A belt roller in a robot arm runs on its own balls round a steel core. This pin centres the core and clamps it down on a flat boss. Every robot has four, so 800 a year are needed.

- Core: bore 10 mm, 18 mm long. Its end faces are 17 mm across, and the roller turns just outside them.
- An M4 screw comes up through the boss on the core's axis and ends 11.7 mm above the boss's face. It is tightened from below.
- A lid lies 6.7 mm above the core's upper end.
- The belt pushes the roller sideways with up to about 250 N.
- The core must not turn or rock, and the screw's clamping force must go through the core.
- Clean room, dry; no rust.

All the clamping force has to pass through the core, so the pin must never touch the boss. Its shank is 17.5 mm long in an 18 mm core and ends 0.5 mm short. When the screw pulls, the head presses the core onto the boss.

The head is 14 mm across, well onto the core's end face but inside its 17 mm edge, so it stays off the turning roller. At 2.5 mm thick it leaves 4.2 mm to the lid.

The shank measures 9.98 mm, a close sliding fit in the 10 mm bore that centres the core. An M4 thread runs right through, and the screw engages it over 11.2 mm, nearly three diameters.

Stainless 303 turns easily, takes the thread well and needs no plating in a clean room. The pin comes from bar, is parted off and faced.

CAD program (build123d, mm):

```python
"""Long roller pin."""

import math
from build123d import *

UPPER_ROLLER = (30, 18)
ROLLER_BORE = 10
PIN_HEAD = 2.5
HIGH = (Align.CENTER, Align.CENTER, Align.MAX)


def above(points, z):
    return [Pos(x, y, z) for x, y in points]


def drill(places, d, depth):
    with Locations(*places):
        Cylinder(d / 2, depth, align=HIGH, mode=Mode.SUBTRACT)


def lathe(profile):
    """A solid of revolution about z from (diameter, z, chamfer) corners."""
    with BuildSketch(Plane.XZ) as section:
        with BuildLine():
            Polyline([(d / 2, z) for d, z in chamfered(profile)], close=True)
        make_face()
    revolve(section.sketch, Axis.Z)


def chamfered(profile):
    corners = []
    for k, (d, z, *size) in enumerate(profile):
        for other in (profile[k - 1], profile[(k + 1) % len(profile)]) if size else ():
            step = size[0] / math.hypot((other[0] - d) / 2, other[1] - z)
            corners.append((d + (other[0] - d) * step, z + (other[1] - z) * step))
        if not size:
            corners.append((d, z))
    return corners


def pin_profile(roller):
    end = 0.5 - roller[1]
    return [(0, end), (ROLLER_BORE - 0.02, end, 0.3), (ROLLER_BORE - 0.02, 0), (14, 0), (14, PIN_HEAD), (0, PIN_HEAD)]


roller = UPPER_ROLLER

with BuildPart() as pin:
    lathe(pin_profile(roller))
    drill(above([(0, 0)], PIN_HEAD), 4, roller[1] + PIN_HEAD)

result = pin.part
```
